Plastic grips are fastened to the thin metal plates of a pocket knife at four points per knife, so we need 240,000 fasteners a year. Datum: the plate's inner face, z = 0, with z rising outward.

- The plate is 0.76 mm thick. Its hole is 1.7 mm, countersunk at 90° to 2.6 mm across at z = 0.
- The grip lies on the plate and is 3 mm thick. Its hole is 1.8 mm, with a recess 2.6 mm across and 0.4 mm deep in the outer surface.
- Springs and blades slide across z = 0, so nothing may stand inside it.

The fastener only clamps the grip; no cutting load reaches it. It will show on the outside, rub against cloth and hands, and be set at the bench. Wire comes in stock gauges.

At 240,000 a year a cold-headed rivet is the natural choice, in C260 brass, which is soft enough to head and then spread. Stock 1.6 mm wire passes both holes freely.

The head is 2.4 mm across, 1.5 wire diameters, so it forms without trouble and drops into the recess with 0.2 mm of play. It is 0.6 mm high in a recess of 0.4 mm and therefore stands 0.2 mm proud. A 0.2 mm radius on its rim keeps it from catching cloth. The tail is spread into the countersink, to 2.6 mm across, and finishes level with the plate's inner face. Set, the rivet is 3.96 mm long.

The part in CadQuery (millimetres):

```python
"""Cover rivet. As set; z = 0 is the inside of the liner."""

import cadquery as cq

SIDE_T = 3
LINER_T = 0.76
RIVET_HEAD, RIVET_PROUD = 2.4, 0.2
RIVET_D = 1.6
RIVET_HOLE = 1.7
RIVET_HEAD_H = 0.6
SINK = 0.45  # depth of the countersink inside the liner, which the rivet's tail fills

top = LINER_T + SIDE_T + RIVET_PROUD
seat, tail = top - RIVET_HEAD_H, RIVET_HOLE / 2 + SINK
rivet = (
    cq.Workplane("XZ")
    .moveTo(0, 0)
    .lineTo(tail, 0)
    .lineTo(RIVET_D / 2, tail - RIVET_D / 2)
    .lineTo(RIVET_D / 2, seat)
    .lineTo(RIVET_HEAD / 2, seat)
    .lineTo(RIVET_HEAD / 2, top - RIVET_PROUD)
    .tangentArcPoint((-RIVET_PROUD, RIVET_PROUD), relative=True)
    .lineTo(0, top)
    .close()
    .revolve(360, (0, 0, 0), (0, 1, 0))
)

result = rivet
```
